- Holds the cables behind a rack of instruments, so that their weight and any tug on them stay off the plugs.
- Three stand in each machine, one each for data, mains and desk cables: 360 a year.
- Each stands upright on a 6 mm steel floor plate, the datum for heights. The lowest frame tube overhead is at 501 mm.
- The instruments' sockets lie between 116 and 436 mm up. Cables must be held below the lowest socket, above the highest and in between.
- Bundles are up to 13 mm thick. At one post, two bundles of about 8 mm run side by side and are tied separately.
- Bundles are held by cable ties 3.6 mm wide.
- Worst load: a 100 N pull by hand on a cable at the topmost tie, in any direction.

The post is a cantilever that needs many small holes. I laser cut it from 2 mm DC01, holes included, and fold it into a channel 60 mm wide with 20 mm legs. Its square end is welded to the floor plate.

- **Why a channel:** 100 N at 460 mm gives 46 N m at the foot. The channel's modulus in its weak direction is about 425 mm³, so the stress is about 108 MPa, below DC01's yield of at least 140 MPa. A flat 60 x 2 mm strip has only 40 mm³ and would fold over.
- **Height:** 480 mm leaves 21 mm below the frame tube.
- **Tie rows:** at 70, 200, 330 and 460 mm. The lowest is under all the sockets and the highest above them.
- **Holes:** four of 4.5 mm in each row, 12 mm apart. A tie loops through two neighbours, so a row holds one bundle in the middle or two side by side.

The part in build123d (millimetres):

```python
"""Lacing post. A channel with rows of holes for cable ties, welded to the floor plate.
It is drawn lying down: y is the height over the floor plate, and the outer face of the web is at z = 0."""

from build123d import *

STOUT = 2
LACING_W, LACING_LEG, LACING_H, LACING_FIRST, LACING_PITCH, LACING_ROWS = 60, 20, 480, 70, 130, 4  # posts for the cables behind the rack
TIE_HOLE, TIE_SPAN = 4.5, 12  # a cable tie passes two holes
CUT = Mode.SUBTRACT


def row(count, pitch, middle=0):
    return [middle + (k - (count - 1) / 2) * pitch for k in range(count)]


def grid(xs, ys, zs):
    xs, ys, zs = (v if isinstance(v, (list, tuple)) else [v] for v in (xs, ys, zs))
    return [(x, y, z) for x in xs for y in ys for z in zs]


def both_sides(points):
    """The mirror image of a half outline, then that half."""
    return [(-x, y) for x, y in points[::-1]] + points


def disc(d, z0, z1, mode=Mode.ADD, at=((0, 0),)):
    """Upright cylinders between two heights."""
    add([Solid.make_cylinder(d / 2, abs(z1 - z0), Plane((p[0], p[1], min(z0, z1)))) for p in at], mode=mode)


def prism(sketch, start, end, plane=Plane.XY, mode=Mode.ADD):
    """A sketch on a plane, extruded between two distances from it."""
    extrude(plane.offset(start) * sketch, amount=end - start, dir=plane.z_dir, mode=mode)


def bent(points, t):
    """The section of a bent sheet: one face runs through points, the metal lies to its right, the inside radius is t."""
    face = [Vector(p) for p in points]
    runs = [(b - a).normalized() for a, b in zip(face, face[1:])]
    sides = [Vector(v.Y, -v.X) for v in runs]
    back = [p + (m + n) * (t / (1 + m.dot(n))) for p, m, n in zip(face, sides[:1] + sides, sides + sides[-1:])]
    with BuildSketch() as sketch:
        Polygon(*[(p.X, p.Y) for p in face + back[::-1]], align=None)
        for k in range(1, len(face) - 1):
            outer, inner = (face[k], back[k]) if runs[k].dot(sides[k - 1]) > 0 else (back[k], face[k])
            fillet(sketch.vertices().sort_by_distance(inner)[0], t)
            fillet(sketch.vertices().sort_by_distance(outer)[0], 2 * t)
    return sketch.sketch


with BuildPart() as piece:
    prism(bent(both_sides([(LACING_W / 2, 0), (LACING_W / 2, -LACING_LEG)]), STOUT), -LACING_H, 0, Plane.XZ)
    disc(TIE_HOLE, -STOUT, 0, CUT, grid(row(4, TIE_SPAN), [LACING_FIRST + level * LACING_PITCH for level in range(LACING_ROWS)], 0))

result = piece.part
```
